- Keeps sawdust out of the connector box at the foot of a palletizing arm.
- Datum: centre of the six screw holes in the box's upright milled rim.
- Opening in the box: 216 mm wide, from 130 below to 132 above the datum.
- Cover: steel panel, 272 × 310, corners of radius 10, centred on the datum.
- Six M6 screws at 122 to either side, at heights of −140, 0 and +140. Each passes a steel spacer ring, 10 outside and 4 high, which sets the gap between box and panel.
- The panel comes off for each change of batteries, and the seal is used again.
- 5 to 40 °C, dry dust, no pressure.
- Quantity: 400 a year.

The spacers fix the gap at 4 mm, so the foam's thickness decides the squeeze. I take closed-cell sheet of 6. It is pressed by a third, enough to follow a painted panel, and it springs back when the panel comes off.

The frame has the panel's own outline, so nothing sticks out and a fitter can line it up by eye. Its window is 218 × 258, which leaves a band of 26 to 27 all round. At the screws that band still has 8 mm of foam inside the hole and 9 outside, so dust finds no short way past a spacer.

The six holes are 10 across, like the spacers, and hold them in place while the panel is put on. It is a flat piece with one thickness, cut from sheet in one stroke.

CAD program (CadQuery, mm):

```python
"""Panel gasket."""

import cadquery as cq


def four(x, y):
    return [(x, y), (-x, y), (-x, -y), (x, -y)]


PANEL_SPOTS = four(122, 140) + [(122, 0), (-122, 0)]
GASKET_T = 6

window = cq.Workplane("XY").rect(2 * 109, 2 * 129).extrude(GASKET_T).edges("|Z").fillet(14)

result = (
    cq.Workplane("XY")
    .rect(2 * 136, 2 * 155)
    .extrude(GASKET_T)
    .edges("|Z")
    .fillet(10)
    .cut(window)
    .faces(">Z")
    .workplane(origin=(0, 0, GASKET_T))
    .pushPoints(PANEL_SPOTS)
    .hole(10)
)
```
